- Lifts a telemetry antenna's socket from a drone's upper plate to just under its plastic hood.
- Datum: the plate's top. The hood's inside is 63 mm above it here, and its outside 64 mm.
- The antenna, 10 mm in diameter, 69 mm long and 8 g, passes an 11 mm hole in the hood; at least 50 mm should show. With the antenna unscrewed, the hood lifts straight off.
- Socket: SMA bulkhead jack, 6.35 mm thread 11 mm long, on a 9 mm flange. It is fitted from below and fixed by a nut on top.
- Two 3.2 mm holes in the plate lie 12 mm either side of the antenna's axis, on a line across the aircraft.
- The coax leaves toward the tail, 9 mm above the plate.
- 50 a year.

The jack's thread has to end below 63 mm, yet sit high enough to show 50 mm of antenna. A tower 48 mm tall does both: the thread ends at 57 mm, and about 56 mm of antenna stands above the hood.

It is a hollow column, 13.6 mm in diameter with a 1.9 mm wall, on a foot 38 × 14 × 3 mm with two 3.4 mm holes. The 9.8 mm bore lets the jack's 9 mm flange rise from below to a 2 mm top wall, where a 6.75 mm hole takes the thread.

A slot 6 mm wide, from 4 to 20 mm above the plate, lets the coax out toward the tail.

PA12, powder printed, suits the light load. The closed top, long bore and side slot come out in one piece without a tool.

The part in build123d (millimetres):

```python
"""Antenna tower."""

from build123d import *

TOWER_D, TOWER_H, TOWER_FOOT_T, TOWER_SCREW, SMA_D = 14, 48, 3, 12, 6.35  # SMA bulkhead, 1/4-36
UP = (Align.CENTER, Align.CENTER, Align.MIN)

with BuildPart() as tower:
    with BuildSketch():
        SlotCenterToCenter(2 * TOWER_SCREW, TOWER_D, rotation=90)
        with Locations((0, TOWER_SCREW), (0, -TOWER_SCREW)):
            Circle(1.7, mode=Mode.SUBTRACT)
    extrude(amount=TOWER_FOOT_T)
    Cylinder(TOWER_D / 2 - 0.2, TOWER_H, align=UP)
    Cylinder(4.9, TOWER_H - 2, align=UP, mode=Mode.SUBTRACT)
    Cylinder(SMA_D / 2 + 0.2, TOWER_H, align=UP, mode=Mode.SUBTRACT)
    with BuildSketch(Plane.YZ):
        with Locations((0, 12)):
            SlotOverall(16, 6, rotation=90)
    extrude(amount=-TOWER_D, mode=Mode.SUBTRACT)

result = tower.part
```
